Job: the lid of a car's console safe, which must resist being pulled open. Quantity: 3,000 a year.

Datum: the middle of the lid's underside, y rearward, z up.
- Opening: 153.5 mm square, corner radius 4.25 mm, in a 2.5 mm plate whose underside is at z = -0.8. No gap may exceed 2.5 mm.
- Hinge: the pin is at y = 55, z = -5.65. The lid turns 90°, its tail dipping into the box. The hinge leaf lies against the underside and is held at y = 40, x = 0 and ±55.5, with nothing to show on top.
- Lock: a 19 mm barrel with two flats 16 mm apart, facing left and right, passes through at y = -46.5.
- Stops: foam pads at x = ±55, y = -72.

A 600 N upward pull at the lock is held by a latch bearing 31.5 mm ahead of the lock's axis, and by the hinge. Spilt drinks land on the lid.

The pull settles the thickness. The hinge takes 600 x 31.5 / 133 = 142 N, which bends the lid at the lock hole with 142 x 101.5 = 14,410 N mm. In 2.5 mm sheet, with 133.6 mm of width left beside the hole, that averages 104 MPa. In 1.5 mm it would be 288, above the 140 MPa at which DC01 may yield.

So the lid is a flat 2.5 mm DC01 blank, laser cut, tumbled and powder coated. At 150 mm square with 2.5 mm corners it leaves 1.75 mm all round. As the tail dips, its top edge still clears the plate by 0.7 mm.

The lock hole copies the barrel's shape at 19.4 x 16.4 mm. A coat of 0.08 mm on each edge leaves 0.24 mm of play, and the flats keep the barrel from turning. There is no other hole: studs welded underneath take the hinge.

CAD program (CadQuery, mm):

```python
"""Lid."""

import cadquery as cq

SHEET = 2.5
LID = 150
LID_CORNER = 2.5
LOCK_Y = -46.5
BARREL_D = 19
BARREL_FLATS = 16
HOLE_PLAY = 0.4


def double_d(play):
    flats = cq.Workplane("XY").rect(BARREL_FLATS + play, 2 * BARREL_D).extrude(SHEET)
    return cq.Workplane("XY").circle((BARREL_D + play) / 2).extrude(SHEET).intersect(flats)


lid = (
    cq.Workplane("XY")
    .rect(LID, LID)
    .extrude(SHEET)
    .edges("|Z")
    .fillet(LID_CORNER)
    .cut(double_d(HOLE_PLAY).translate((0, LOCK_Y, 0)))
)

result = lid
```
